- Closes the open underside of a cast machine base, 360 x 500 mm with 21 mm corner radii. It should not show from the side.
- Positions are from the base's centre, x right and y rearward.
- The base has M4 threads for this plate at (±166.5, -204) and (±166.5, 115).
- Rubber feet, 28 mm across, bolt through it with M5 at (±135, ±190). It is clamped between each foot and a 14 mm boss of the base, and one foot may press with up to 235 N.
- With the plate fitted, M5 bolts with 8.5 mm heads must come out downward at (±158, 166) and (±158, 210), and a 4 mm hexagon key must reach screws at (±169, 166).
- Dry side of a laboratory bench machine; 300 a year.

The plate carries nothing across its span. Each foot reaches 7 mm past its boss all round. Spread evenly over the foot, 235 N puts 176 N on that overhang, on average 3.9 mm from the boss's edge, which is 44 mm long. That makes 176 x 3.9 / 44 = 15.6 N mm per mm, or 94 MPa in 1 mm sheet. 5052-H32 yields at about 190 MPa, so 1 mm is enough. I take 5052-H32, laser cut, because every feature is a hole or an outline and no tool is needed. Powder coat finishes it.

The outline is 356 x 496 with 19 mm corners. That keeps it 2 mm inside the base all round and out of sight.

The holes differ by task: 4.5 for the plate's own screws, 5.5 for the foot screws, and 11 where an 8.5 mm bolt head has to pass. Over the two set screws a 6 mm hole admits the 4 mm key, which measures 4.6 across its corners. The machine can then be adjusted without opening it.

CAD program (CadQuery, mm):

```python
"""Bottom plate."""

import cadquery as cq

FOOT_PITCH = (270, 380)
THIN = 1
BASE_W = 360
BASE_D = 500
BASE_R = 21
BOTTOM_INSET, BOTTOM_REAR, BOLT_ACCESS, KEY_ACCESS = 2, 115, 11, 6
LOCATOR_X, LOCATOR_Y = 166.5, -204
RISER_Y = 188
PILLAR_PITCH = (316, 44)
LEVEL_OUT = 11
CLEAR = {2: 2.2, 3: 3.4, 4: 4.5, 5: 5.5}


def grid(pitch, about=(0, 0)):
    return [(about[0] + i * pitch[0] / 2, about[1] + j * pitch[1] / 2) for j in (-1, 1) for i in (-1, 1)]


def pair(x, y):
    return [(-x, y), (x, y)]


FEET, PILLARS = grid(FOOT_PITCH), grid(PILLAR_PITCH)
LOCATORS = pair(LOCATOR_X, LOCATOR_Y)
BOTTOM_SCREWS = LOCATORS + pair(LOCATOR_X, BOTTOM_REAR)
HEAD_BOLTS = [(x, RISER_Y + y) for x, y in PILLARS]
LEVELLERS = pair(HEAD_BOLTS[1][0] + LEVEL_OUT, HEAD_BOLTS[1][1])  # set screws that level what is bolted on top of the base; they take the same 4 mm key from below as the bolts beside them


plate = (
    cq.Workplane("XY")
    .box(BASE_W - 2 * BOTTOM_INSET, BASE_D - 2 * BOTTOM_INSET, THIN, centered=(True, True, False))
    .edges("|Z")
    .fillet(BASE_R - BOTTOM_INSET)
)
for spots, d in ((FEET, CLEAR[5]), (BOTTOM_SCREWS, CLEAR[4]), (HEAD_BOLTS, BOLT_ACCESS), (LEVELLERS, KEY_ACCESS)):
    plate = plate.faces(">Z").workplane(origin=(0, 0, THIN)).pushPoints(spots).hole(d)

result = plate
```
